- Closes the cable box at the back of a robot's base and carries all its sockets. Datum: the centre of the box's face.
- Box face: 482 wide, 195 high, eight M6 threads at u = ±76 and ±228, v = ±86. A gasket with an opening of 432 by 148 lies between.
- Motor socket at u = -85: body 106 by 34, four M4 screws at ±65, ±17.5.
- Encoder socket at u = 85: body 79 by 34, four M4 screws at ±51.5, ±17.5.
- An air coupling and a signal socket, each on an M16 bulkhead thread with a nut 24 across flats.
- One M6 earth screw; the plate must bond to the base.
- Heavy plugs are pushed in and pulled by hand. IP54, oil mist.
- Number a year: 200.

Everything here is flat, so one laser-cut blank of 4 mm S235 does the job without a bend. At 480 by 193 mm it stays 1 mm inside the box's edge. The thickness keeps it from giving much when a plug is pushed home between the screws.

The two rectangular cut-outs differ in length, 108 and 81 mm, and their screw holes in spacing, so neither socket can be fitted in the other's place. The air and signal ports sit one above the other at u = -198, in holes of 16.5 mm, where their nuts clear the motor socket and the gasket's edge. The earth screw goes between the sockets, 52 mm below the middle. The sockets' eight M4 screws and the M6 earth screw have their threads in the plate itself. The program draws these holes at the threads' full 4 and 6 mm; the laser must cut them at 3.3 and 5 mm, and they are then tapped.

The plate is powder-coated against the oil mist, but masked under the earth lug and the eight screws. Bare metal there bonds it to the base.

The model, in CadQuery:

```python
"""Connector plate."""

import cadquery as cq

CLEARANCE = {3: 3.4, 4: 4.5, 5: 5.5, 6: 6.6, 8: 9, 10: 11, 12: 13.5, 16: 17.5}


def corners(u, v):
    return (u, v), (-u, v), (-u, -v), (u, -v)


BOX_HALF = 241
BOX_BOTTOM = 15
BOX_TOP = 210
BOX_SCREWS = tuple((u, v * 86) for u in (-228, -76, 76, 228) for v in (-1, 1))
SOCKET_U = (-85, 85)  # the motors' socket, and the encoders'
FEED_THROUGH_THREAD = (16, 1.5)
THICK = 4

SOCKET_SIZES = {"24B": corners(65, 17.5), "16B": corners(51.5, 17.5)}  # screws of the bulkhead housings: neither plug fits the other's socket
SOCKET_CUT_OUTS = {size: (holes[0][0] - 11, 18) for size, holes in SOCKET_SIZES.items()}
SOCKET_HOLES = tuple((u + du, dv) for u, holes in zip(SOCKET_U, SOCKET_SIZES.values()) for du, dv in holes)
EARTH_STUD = (0, -52)
SUPPLY_PORTS = {"air": (-198, 50), "user": (-198, -42)}  # air and signals for the gripper

piece = (
    cq.Workplane("XY")
    .rect(2 * (BOX_HALF - 1), BOX_TOP - BOX_BOTTOM - 2)
    .extrude(THICK)
    .edges("|Z")
    .fillet(6)
    .faces(">Z")
    .workplane(origin=(0, 0, THICK))
    .pushPoints(BOX_SCREWS)
    .hole(CLEARANCE[6])
    .pushPoints(SOCKET_HOLES)
    .hole(4)
    .pushPoints([EARTH_STUD])
    .hole(6)
    .pushPoints(list(SUPPLY_PORTS.values()))
    .hole(FEED_THROUGH_THREAD[0] + 0.5)
)

for u, (wide, high) in zip(SOCKET_U, SOCKET_CUT_OUTS.values()):
    window = cq.Workplane("XY").center(u, 0).rect(2 * wide, 2 * high).extrude(THICK).edges("|Z").fillet(2)
    piece = piece.cut(window)

result = piece
```
